Our turbomolecular pump has a one-piece rotor, so each bladed stator goes round it as two halves. Please design the half for the two lowest bladed stages, where gas is compressed.

Measure from the pump's axis and the half's underside. The rotor's blades run from 108 to 156 mm diameter at 48,000 rpm. They are tilted 16° from horizontal, and their upper edges lead anticlockwise, seen from the inlet above. One row ends 1 mm below the underside and the next begins 4 mm above it; stay 0.8 mm from both. The drum between them is 66 mm across.

Two rings clamp the outer rim between flat faces from 158 to 163.9 mm diameter, with up to 54 kN round the full circle. The upper ring's skirt, 164 mm inside, surrounds the rim.

The half sees vacuum, solvent traces and an 80 °C bakeout. We need 4,000 a year.

Each half needs a ring of slender vanes that lean against the rotor's. With 23 vanes in a half, 4,000 halves make 92,000 vanes a year, too many to mill. A progressive die lances them from 0.8 mm stainless 304 sheet, which stays bare in solvent vapour.

- **Vanes:** They start at 54 mm radius, level with the rotor's blades, and tilt up 16° with their upper edges pointing clockwise. They rise about 3.1 mm, which leaves 0.85 mm below the next row.
- **Slits:** A 1 mm slit at each end frees the vane for bending. The outer slits end just short of 158 mm diameter, where the clamping faces begin, so the clamped rim is unbroken.
- **Joint:** A 24th window would cross the cut between the halves, so it is left out. Each half stops 0.1 mm short of the centre line, so the two don't butt.
- **Edges:** The rim is 163.6 mm across, to fit inside the skirt. The 71 mm bore clears the drum by 2.5 mm.

CAD program (build123d, mm):

```python
"""Stator half A."""

from math import radians, tan
from build123d import *

DRUM_D = 66
STATORS = {"A": (5, 16, 54), "B": (6, 22, 50), "C": (7, 28, 46), "D": (8, 36, 42), "E": (9, 44, 39)}  # room, angle, root radius
STATOR_T, VANES, VANE_TIP, SPOKE, SLIT, RELIEF, VANE_START, BEND_K = 0.8, 48, 77.5, 1.5, 1, 0.25, 11, 0.38
NEST_D = 164
STATOR_D, STATOR_BORE, SPLIT_GAP = NEST_D - 0.4, DRUM_D + 5, 0.2


def vane_chord(r):
    """The width of sheet between two spokes, at r along a vane's hinge."""
    return r * tan(radians(360 / VANES)) - SPOKE


VANE_ANGLES = [VANE_START + i * 360 / VANES for i in range(VANES // 2 - 1)]


def make_stator_half(kind):
    _, angle, root = STATORS[kind]
    hinge, bend = Axis((0, 0, 2 * STATOR_T), (-1, 0, 0)), radians(angle) * STATOR_T * (1 + BEND_K)
    with BuildPart() as vane:
        with BuildSketch(Plane.XZ), Locations((root, 0)):
            Rectangle(VANE_TIP - root, STATOR_T, align=Align.MIN)
        revolve(axis=hinge, revolution_arc=angle)
        with BuildSketch(mode=Mode.PRIVATE) as leaf:
            Polygon((root, 0), (root, bend - vane_chord(root)), (VANE_TIP, bend - vane_chord(VANE_TIP)), (VANE_TIP, 0), align=None)
        extrude(leaf.sketch.rotate(hinge, angle), STATOR_T)
    with BuildSketch() as window:
        Polygon((root, 0), (root, -vane_chord(root)), (VANE_TIP, -vane_chord(VANE_TIP)), (VANE_TIP, 0), align=None)
        for r, side in ((root, Align.MAX), (VANE_TIP, Align.MIN)):
            with Locations((r, RELIEF)):
                Rectangle(SLIT, vane_chord(r) + RELIEF, align=(side, Align.MAX))
    places = [Rot(0, 0, a) for a in VANE_ANGLES]
    with BuildPart() as half:
        with BuildSketch():
            Circle(STATOR_D / 2)
            Circle(STATOR_BORE / 2, mode=Mode.SUBTRACT)
            split(bisect_by=Plane.ZX.offset(SPLIT_GAP / 2))
            with Locations(*places):
                add(window.sketch, mode=Mode.SUBTRACT)
        extrude(amount=STATOR_T)
        with Locations(*places):
            add(vane.part)
    return half.part


stator = {kind: make_stator_half(kind) for kind in STATORS}

result = [stator[kind] for kind in STATORS if kind == 'A'][0]
```
